The horn is the lever on a micro servo's output that pulls a wire pushrod. Heights are from its underside.

- Output: 21-tooth spline, 4.8 mm over the tips and 4.35 mm at the roots, from 0 to 2.7. Users press the horn on by hand and may change it.
- Held by a 2 × 5 mm screw with a 4.3 mm flange. The screw enters the output at 2.7 and its tip may go no lower than −2.
- A fixed collar, 6.4 mm across, lies 0.25 below.
- Pushrod: 0.8 mm wire with a bent end, at up to 11.2 mm from the axis, with shorter settings for finer movement.
- Load at 11.2 mm: 5.4 N in work and 16 N at stall, reversing, in the plane of rotation.
- Used outdoors in humid air; needed at 1,000,000 a year.

A small lever that is pressed on, screwed down and sometimes knocked should be tough before it is stiff, so it is moulded in unfilled PA6.

The hub is 7.2 mm across, which leaves 1.2 mm round the spline. The socket is 0.04 mm tight on the diameter and has a lead-in, so it goes on by hand without rocking. The screw's flange sits 0.7 mm deep on a 0.85 mm floor, and its tip ends at −1.45.

The arm is 2.0 mm thick and tapers from 5.9 to 4.5 mm, since the moment falls toward the tip. At the edge of the hub, 16 × 7.6 mm on a section 5.4 × 2.0 mm gives about 12 MPa, well under the yield of damp nylon.

Three 1 mm holes lie at 6.2, 8.7 and 11.2 mm from the axis. They take the wire with 0.2 mm of play and give three settings.

The model, in build123d:

```python
"""Horn."""

from math import cos, radians, sin
from build123d import *

LEAD_IN = 0.3
SPLINE_TEETH, SPLINE_D, SPLINE_ROOT, SPLINE_L, SPLINE_TIGHT = 21, 4.8, 4.35, 2.7, 0.04
HUB_D = 7.2
HUB_H = 4.25
REACH, ARM_T, ARM_ROOT_W, ARM_TIP_W = 11.2, 2.0, 5.9, 4.5  # the reach ends at the outer hole
ARM_HOLE_D, ARM_HOLES, ARM_HOLE_PITCH = 1.0, 3, 2.5
ARM_BLEND_R, HORN_EDGE_R, SEAT_D, SEAT_DEPTH = 1.5, 0.25, 4.7, 0.7
HORN_SCREW_D = 2.0
HANGING = (Align.CENTER, Align.CENTER, Align.MAX)


def polar(r, angle):
    return r * cos(radians(angle)), r * sin(radians(angle))


def spline_plan(play):
    pitch = 360 / SPLINE_TEETH
    tooth = [(SPLINE_ROOT, -0.4), (SPLINE_D, -0.12), (SPLINE_D, 0.12), (SPLINE_ROOT, 0.4)]
    with BuildSketch() as plan:
        Polygon(*(polar((d + play) / 2, (k + part) * pitch) for k in range(SPLINE_TEETH) for d, part in tooth), align=None)
    return plan.sketch


def mouth(d, size, at, way=1):
    """The cone that chamfers the mouth of a hole; way is 1 where the hole runs upward from it."""
    return Solid.make_cone(d / 2 + size, d / 2 - 0.1, size + 0.1, Plane(at, z_dir=(0, 0, way)))


with BuildPart() as horn:
    with BuildSketch(Plane.XY.offset(HUB_H - ARM_T)) as arm:
        with BuildLine():
            for side in (-1, 1):
                Line((0, side * ARM_ROOT_W / 2), (REACH, side * ARM_TIP_W / 2))
            TangentArc((REACH, -ARM_TIP_W / 2), (REACH, ARM_TIP_W / 2), tangent=(REACH, (ARM_ROOT_W - ARM_TIP_W) / 2))
            Line((0, -ARM_ROOT_W / 2), (0, ARM_ROOT_W / 2))
        make_face()
        Circle(HUB_D / 2)
        fillet(arm.vertices().filter_by_position(Axis.X, 0, HUB_D / 2), ARM_BLEND_R)
    extrude(amount=ARM_T)
    fillet(horn.edges().group_by(Axis.Z)[-1], HORN_EDGE_R)
    with Locations((0, 0, HUB_H - ARM_T)):
        Cone(HUB_D / 2 - 0.05, HUB_D / 2, HUB_H - ARM_T, align=HANGING)
    fillet(horn.edges().group_by(Axis.Z)[0], HORN_EDGE_R)

    # Screw seat and pushrod holes.
    with Locations((0, 0, HUB_H)):
        CounterBoreHole(HORN_SCREW_D / 2 + 0.1, SEAT_D / 2, SEAT_DEPTH)
        with Locations(*((REACH - k * ARM_HOLE_PITCH, 0) for k in range(ARM_HOLES))):
            Hole(ARM_HOLE_D / 2)

    # Splined socket, a push fit
    extrude(spline_plan(-SPLINE_TIGHT), SPLINE_L, dir=(0, 0, 1), mode=Mode.SUBTRACT)
    add(mouth(SPLINE_ROOT, LEAD_IN + 0.05, (0, 0, 0)), mode=Mode.SUBTRACT)

result = horn.part
```
